This is the front of a pipette's display head, and it carries nearly everything in the head. 3,000 a year; wiped with ethanol.

Origin on the centreline of the front surface; x across, y up, z outwards.
- Two rear housing halves meet it at z = −5.5 at the sides, falling with their draft to −5.8 on the centreline, on an outline 52 mm wide from y = −42.7 to 48.5. Their sideways pegs, Ø1.85 to 2, at (±23.5, −6) and (±24, 30), z = −8.1, must hold it. Each half's side wall has a round-ended notch at y = 5.5, 6.3 mm wide, from the rim to z = −13.15, for what carries the charging contact.
- Window 41 × 41.5 × 0.75, flush, and display 42 × 42.5 × 2.6 with 36.5 × 37.5 visible; both centred on y = 19. Foam presses the display forward.
- Circuit board: front at z = −7, screw holes at (±10, 43) and (±8, −6).
- Eight keys with flanges behind the face, 0.6 mm wider than the caps all round: four arrows round (0, −22), others pressed at (±15.3, −12.7) and (±13, −30.6), 2.5 N each.
- Two charging contacts, shank Ø2.5, shoulders at x = ±27, y = 5.5, z = −10.

Everything here is located from the front, so I let one moulding hold it all. Gloss black ABS from a polished tool gives the finish without paint, with the tabs slotted and thinned as below. The wall is 1.6 mm, with a skirt back to the rim.

The window lies in a rebate 0.75 mm deep. Behind it, six short bars locate the display with 0.1 mm of play, and the foam keeps it against the face. The key openings are 0.2 mm larger than the caps all round, so the flanges cannot come through. Four Ø4.4 posts carry the board.

Four tabs, 0.8 mm thick at the root and 0.7 mm at the tip, reach behind the rim. Their 2.2 mm holes are centred at z = −8, just above the pegs' centres, so the tapered pegs draw the face onto the rim as the halves close. Solid with the skirt in front of the rim, a tab 1.3 mm thick at its root would make 3.2 mm in all, twice the wall, and sink marks would show on the gloss outside. So a slot 3 mm deep, 0.6 mm wide at the rim where it opens and 0.4 mm at its floor, as long as the tab is wide, lies against each tab's outer face; it leaves at least 0.9 mm of skirt. The tab is still a rib, and behind gloss about half the wall is the limit at its root: 1.3 mm would be 80%, so it is 0.8 mm, and the pegs still reach right through it. An ear on each side, stiffened by a gusset, has a 2.48 mm hole that grips the contact's shank.

The model, in FreeCAD:

```python
"""Face plate."""

import FreeCAD as App
import Part
from FreeCAD import Vector
from math import degrees, radians, sin, tan

WALL = 1.6
DRAFT = 0.6  # degrees, on ribs, bosses and pockets
LEAN = tan(radians(DRAFT))
PLAY = 0.2
PILOT_D = 1.75
HEAD_HALF, HEAD_MID, HEAD_REACH = 26, 3, 45.5
HEAD_PLAN = [(0, 48.5), (7, 48.5), (13, 48.1), (18.5, 47.2), (23, 46.5), (25.4, 44), (25.6, 39), (26.3, 22), (26.3, 0), (24.5, -18),
             (23, -33), (14.5, -42.7), (0, -42.7)]  # four cubic arcs: top, corner, side, chin
SKIRT = 5.5
FACE_ROWS = [(-SKIRT - 0.4, 0), (-4, 0.1), (-2.6, 0.35), (-1.3, 0.9), (-0.4, 1.9), (0, 3.2)]  # (z, inset)
FACE_ROOM = [(-SKIRT - 1, WALL), (-4.8, 1.7), (-3.2, 2), (-WALL, 2.8)]
SCREEN_Y, SCREEN, WINDOW, WINDOW_CORNER, DISPLAY = 19, (36.5, 37.5), (41, 41.5, 0.75), 1, (42, 42.5, 2.6)
TABS, TAB_W, TAB_T, PEG_Z, PEG_D = [(23.5, -6), (24, 30)], 4.6, 0.7, -8, 2  # pegs of the rear housing halves lock the face by its tabs
STUD_Y = 5.5
STUD_Z = -10
STUD_X = 27
EAR_R = 3
EAR_X = 23.7
EAR_T = 2
STUD_D = 2.5
BOARD_TOP = -7
BOARD_SCREWS = [(-10, 43), (10, 43), (-8, -6), (8, -6)]
ARROW_PLAN = [(0, 2.2), (5.5, 10.8), (0, 11.7), (-5.5, 10.8)]
CROSS_Y = -22
SOFT_PLAN = [(9.6, -10.4), (13, -15.6), (20, -13.6), (21, -10.9)]
EJECT_PLAN = [(16.2, -22), (11.9, -28), (4.4, -39), (11.7, -35.8), (17.1, -30.3), (20.4, -22.2)]
ARROWS = [App.Placement(Vector(0, CROSS_Y, 0), App.Rotation(Vector(0, 0, 1), 90 * k)) for k in range(4)]


def block(x, y, z):
    """A box between three pairs of coordinates."""
    return Part.makeBox(x[1] - x[0], y[1] - y[0], z[1] - z[0], Vector(x[0], y[0], z[0]))


def about(middle, size):
    return middle - size / 2, middle + size / 2


def rounded_block(x, y, z, corner):
    """A box with rounded upright edges."""
    box = block(x, y, z)
    return box.makeFillet(corner, [e for e in box.Edges if e.BoundBox.ZLength > (z[1] - z[0]) / 2])


def prism(corners, y):
    """A bar along y through (x, z) corners."""
    points = [Vector(px, y[0], pz) for px, pz in corners]
    return Part.Face(Part.makePolygon(points + points[:1])).extrude(Vector(0, y[1] - y[0], 0))


def pillar(x, y, z):
    """An upright bar or slot that narrows from z[0] to z[1]."""
    wires = []
    for level, by in ((z[0], 0), (z[1], abs(z[1] - z[0]) * LEAN)):
        x0, x1, y0, y1 = x[0] + by, x[1] - by, y[0] + by, y[1] - by
        wires.append(Part.makePolygon([Vector(x0, y0, level), Vector(x1, y0, level), Vector(x1, y1, level),
                                       Vector(x0, y1, level), Vector(x0, y0, level)]))
    return Part.makeLoft(wires, True, True)


def mirror_x(shape):
    return shape.mirror(Vector(0, 0, 0), Vector(1, 0, 0))


def post(start, d, length, way=(0, 0, 1), draft=-DRAFT):
    """A round post or hole that narrows along its way (widens, with a positive draft)."""
    if draft:
        return Part.makeCone(d / 2, d / 2 + length * tan(radians(draft)), length, Vector(*start), Vector(*way))
    return Part.makeCylinder(d / 2, length, Vector(*start), Vector(*way))


def head_loft(rows):
    """A body through the head's plan, drawn in by each row's inset."""
    wires = []
    for z, by in rows:
        points = [Vector(x * (1 - by / HEAD_HALF), HEAD_MID + (y - HEAD_MID) * (1 - by / HEAD_REACH), z) for x, y in HEAD_PLAN]
        points += [Vector(-p.x, p.y, p.z) for p in reversed(points[:-1])]
        arcs = []
        for k in range(0, len(points) - 1, 3):
            curve = Part.BezierCurve()
            curve.setPoles(points[k:k + 4])
            arcs.append(curve.toShape())
        wires.append(Part.Wire(arcs))
    return Part.makeLoft(wires, True, False, False, 8)


def key_outline(corners, grow=0.0):
    """A convex outline with rounded corners, grown all round."""
    points = [Vector(x, y, 0) for x, y in corners]
    bends = []
    for k, corner in enumerate(points):
        back = (points[k - 1] - corner).normalize()
        ahead = (points[(k + 1) % len(points)] - corner).normalize()
        angle = back.getAngle(ahead)
        radius = 14 if degrees(angle) > 140 else 1
        inward = (back + ahead).normalize()
        centre = corner + inward * (radius / sin(angle / 2))
        reach = radius / tan(angle / 2)
        scale = (radius + grow) / radius
        bends.append((centre + (corner + back * reach - centre) * scale,
                      centre - inward * (radius + grow),
                      centre + (corner + ahead * reach - centre) * scale))
    edges = []
    for k, (start, middle, end) in enumerate(bends):
        edges.append(Part.Arc(start, middle, end).toShape())
        edges.append(Part.LineSegment(end, bends[(k + 1) % len(bends)][0]).toShape())
    return Part.Wire(edges)


def key_hole(corners):
    return Part.Face(key_outline(corners, PLAY)).extrude(Vector(0, 0, -WALL - 0.5))


def ear():
    """The tab of the face that carries a charging stud."""
    y0, y1, top = STUD_Y - EAR_R, STUD_Y + EAR_R, -SKIRT + 0.5
    a, b = Vector(EAR_X, y0, STUD_Z), Vector(EAR_X, y1, STUD_Z)
    c, d = Vector(EAR_X, y1, top), Vector(EAR_X, y0, top)
    outline = Part.Wire([
        Part.Arc(a, Vector(EAR_X, STUD_Y, STUD_Z - EAR_R), b).toShape(),
        Part.LineSegment(b, c).toShape(),
        Part.LineSegment(c, d).toShape(),
        Part.LineSegment(d, a).toShape(),
    ])
    tab = Part.Face(outline).extrude(Vector(EAR_T, 0, 0))
    # a gusset up to the face
    gusset = prism([(EAR_X - 0.3, 0.3 - SKIRT), (EAR_X + 1.2, 0.3 - SKIRT), (EAR_X + 0.4, 0.3 - WALL), (EAR_X - 0.3, 0.3 - WALL)], (y0, y1))
    inner = EAR_X - 0.08
    waste = prism([(inner - 5, -20), (inner + 40 * LEAN, -20), (inner, 0), (inner - 5, 0)], (y0 - 1, y1 + 1))
    return tab.fuse(gusset).cut(waste).removeSplitter()


def below_rim():
    """Where face and rear housing meet: the housing halves' rim has draft, and the face follows it."""
    middle = -SKIRT - (HEAD_HALF + 1) * LEAN
    side = middle + 40 * LEAN
    return prism([(-40, -10), (40, -10), (40, side), (0, middle), (-40, side)], (-60, 60))


face = head_loft(FACE_ROWS).cut(head_loft(FACE_ROOM)).cut(below_rim())

parts = []
for x, y in TABS:
    tab = pillar((x - TAB_T - 0.1, x + 0.8), about(y, TAB_W), (0.1 - WALL, PEG_Z - TAB_W / 2))
    tab = tab.cut(block((x, x + 2), about(y, 2 * TAB_W), (2 * PEG_Z, -SKIRT)))
    tab = tab.cut(post((x, y, PEG_Z), PEG_D + PLAY, 2 * TAB_T, (-1, 0, 0), 0))
    parts += [tab, mirror_x(tab)]

# six bars locate the display
bar_z = (0.1 - WALL - 1.5, 0.1 - WALL)
for side in (-1, 1):
    parts.append(block(about(side * (DISPLAY[0] + 1.2) / 2, 1), about(SCREEN_Y, 10), bar_z))
    for end in (-1, 1):
        parts.append(block(about(side * 16, 4), about(SCREEN_Y + end * (DISPLAY[1] + 1.2) / 2, 1), bar_z))

holes = []
for x, y in BOARD_SCREWS:
    parts.append(post((x, y, BOARD_TOP), 4.4, -BOARD_TOP - 1, draft=DRAFT))
    holes.append(post((x, y, BOARD_TOP), PILOT_D + 0.05, -BOARD_TOP - 1.2))
face = face.fuse(parts).removeSplitter()

# slots part the tabs from the skirt, against sink marks
for x, y in TABS:
    slot = prism([(x, -SKIRT - 0.3), (x + 0.62, -SKIRT - 0.3), (x + 0.4, 3 - SKIRT), (x, 3 - SKIRT)], about(y, TAB_W))
    holes += [slot, mirror_x(slot)]

holes.append(rounded_block(about(0, WINDOW[0] + 0.2), about(SCREEN_Y, WINDOW[1] + 0.2), (-WINDOW[2], 0), WINDOW_CORNER + 0.1))
holes.append(rounded_block(about(0, SCREEN[0]), about(SCREEN_Y, SCREEN[1]), (-WALL - 0.5, 0), 0.5))
arrow = key_hole(ARROW_PLAN)
holes += [arrow.transformed(at.toMatrix()) for at in ARROWS]
for corners in (SOFT_PLAN, EJECT_PLAN):
    key = key_hole(corners)
    holes += [key, mirror_x(key)]
for hole in holes:
    face = face.cut(hole)

collar = post((HEAD_HALF - 1, STUD_Y, STUD_Z), 2 * EAR_R - 0.4, STUD_X - HEAD_HALF + 1, (1, 0, 0))
tab = ear().fuse(collar).cut(post((STUD_X, STUD_Y, STUD_Z), STUD_D - 0.02, 5, (-1, 0, 0), 0))
face = face.fuse([tab, mirror_x(tab)]).removeSplitter()

result = face
Part.show(result)
```
